A handwheel turns the screw that tilts the robot's head. The screw's plain journal, 13.94 mm across, runs through a steel cross shaft with two flats 32 mm apart; each flat is 24 mm wide and 32 mm long. On one side the screw has an 18 mm shoulder, its edge chamfered 0.3 mm, on the other a nut with a 24 mm steel washer. Shoulder and washer face each other 38.2 mm apart. I need the part that goes between steel and steel on each side, so that the screw turns by hand with hardly any end play. About 2 kN acts while it is turned, and up to 9 kN while it stands still. It gets grease at assembly and little afterwards. Yearly need: 20.

Steel turning on steel with little grease would gall, so I put a plain washer of phosphor bronze on each side. A needle thrust bearing would turn more easily, but the wheel is only moved when the plane is set.

The space is 38.2 − 32 = 6.2 mm for two, so each is 3 mm thick and 0.2 mm of play remains. The bore is 14.2 mm, free on the journal.

The hard spot is the screw's 18 mm shoulder, which covers only about 80 mm² of bronze. That makes 25 MPa while turning and 113 MPa at 9 kN, standing still. I accept that for a part that is cheap to change.

At 26 mm outside, the washer spreads the load over the flat to about 30 MPa and overhangs the flat's 24 mm width by only 1 mm a side. It is turned and bored from bar.

The model, in OpenSCAD:

```openscad
// Thrust washer.

$fn = 96;

TILT_JOURNAL = 14;
THRUST_T = 3;

bore_d = TILT_JOURNAL + 0.2;
washer_d = 26;
chamfer = 0.3;
eps = 0.01;

difference() {
    union() {
        cylinder(h = chamfer, r1 = washer_d / 2 - chamfer, r2 = washer_d / 2);
        translate([0, 0, chamfer])
            cylinder(h = THRUST_T - 2 * chamfer, d = washer_d);
        translate([0, 0, THRUST_T - chamfer])
            cylinder(h = chamfer, r1 = washer_d / 2, r2 = washer_d / 2 - chamfer);
    }
    translate([0, 0, -eps])
        cylinder(h = THRUST_T + 2 * eps, d = bore_d);
}
```
